- Function: carry the turn of a hand lever through a clamp's front plate to a crank inside.
- Datum: the plate's inner face. The plate is 8 mm thick with a 9 mm bore, in which the shaft turns 150 degrees.
- Crank: 5 mm thick, 9 mm bore, 0.3 mm inside the plate. It has a 2.5 mm cross hole at mid thickness.
- A spring sweeps past just behind the crank, so nothing may stand out there.
- Lever: hub 13 mm long, 9 mm bore, 0.5 mm outside the plate. It has a 3 mm cross hole 4 mm from its outer end, 40 degrees clockwise from the crank's, seen from the lever.
- Torque: 10.8 N·m at worst.
- Rain and dirt; 3,000 a year.

All three bores are 9 mm, so the shaft is one plain diameter, 8.9 mm, with the play taken off the shaft. It needs no shoulder, because crank and lever, once pinned, hold it endways on either side of the plate.

Its length is the stack: 5 + 0.3 + 8 + 0.5 + 13 = 26.8 mm. It ends flush with the crank, clear of the spring.

Torsion is 10,800/138 = 78 MPa in the full section. The cross holes raise that locally, but C45 is strong enough without hardening. Each shear section of a cross pin carries 10,800/8.9 = 1.2 kN.

The shaft is turned from bar with chamfered ends and drilled for both pins, 2.5 and 3 mm, at 40 degrees to each other.

The part in OpenSCAD (millimetres):

```openscad
// Lock shaft. Its crank end is z = 0, 5.3 mm inside the plate's inner face; z points out to the lever.

$fn = 96;

PLAY = 0.1;  // play comes off the shaft, which runs greased
END_PLAY = 0.3;
CHAMFER = 0.5;
FORGED_PLAY = 0.5;  // beside a plate's forged and coated outer face
PLATE_T = 8;
SHAFT_D = 9;
CRANK_T = 5;
CROSS_ANGLE = 40;
LEVER_L = 13;
ARM_T = 8;
LEVER_PIN = [3, 20, 0.6];
CROSS_PIN = [2.5, 16, 0.5];

STUB_L = CRANK_T + END_PLAY + PLATE_T;
SHAFT_L = STUB_L + FORGED_PLAY + LEVER_L;
SHAFT_HOLES = [
    [CRANK_T / 2, CROSS_PIN[0], CROSS_ANGLE],
    [SHAFT_L - ARM_T / 2, LEVER_PIN[0], 0]
];

// Lays a pin or hole in the plates' plane, so many degrees up from the right.
module across(angle = 0) {
    rotate([0, 90, angle]) children();
}

module shaft(length, holes) {
    r = (SHAFT_D - PLAY) / 2;
    difference() {
        rotate_extrude()
            polygon([
                [0, 0],
                [r - CHAMFER, 0],
                [r, CHAMFER],
                [r, length - CHAMFER],
                [r - CHAMFER, length],
                [0, length]
            ]);
        for (hole = holes)
            translate([0, 0, hole[0]])
                across(hole[2])
                    cylinder(h = 2 * SHAFT_D, d = hole[1], center = true);
    }
}

shaft(SHAFT_L, SHAFT_HOLES);
```
